- Closes the front of a wall rack, forms the shelf's front rim and carries a row of beads.
- Datum: mid-thickness of the shelf's front edge, halfway along.
- Behind it, in one plane: the shelf's edge, 630 mm long and 12 mm high, and a bracket edge 20 mm wide at each end. Overall width is 670 mm. The bracket edges run from 24 mm above the datum to 42 mm below.
- In front: a flat-backed bead moulding, 23 mm high, centred on the datum. Its 0.6 mm pins should enter about 8 mm.
- The rim must rise at least 15 mm above the shelf's top.
- Load: a hand pulls forward with 200 N at one end.
- Depth to spare for strip and beads together: 50 mm.
- Dry rooms indoors. Yearly need: 5,000.

A plain lath does this job: spruce, planed, crosscut to 670 mm, with its long edges eased to 1 mm.

It is 48 mm high and centred on the shelf. The top edge comes level with the brackets and gives an 18 mm rim. The lower edge hides the shelf's underside, and the beads sit in the middle with 12.5 mm of plain wood above and below them.

At 10 mm thick it takes 8.5 mm of pin without the point coming through. A 30 mm brad sunk 1 mm still reaches 21 mm into the wood behind.

Glue carries the pull. At one bracket alone the seat is 20 x 48 mm, so 200 N makes only 0.2 MPa. The seats behind and a band under the beads are kept free of varnish, so that glue meets bare wood.

CAD program (CadQuery, mm):

```python
"""Front strip. Origin in its middle, 5 mm in front of the datum; x runs along the shelf, z up."""

import cadquery as cq

WIDTH = 670
EASE = 1  # radius on the long edges
STRIP_H = 48
STRIP_T = 10

result = cq.Workplane("XY").box(WIDTH, STRIP_T, STRIP_H).edges("|X").fillet(EASE)
```
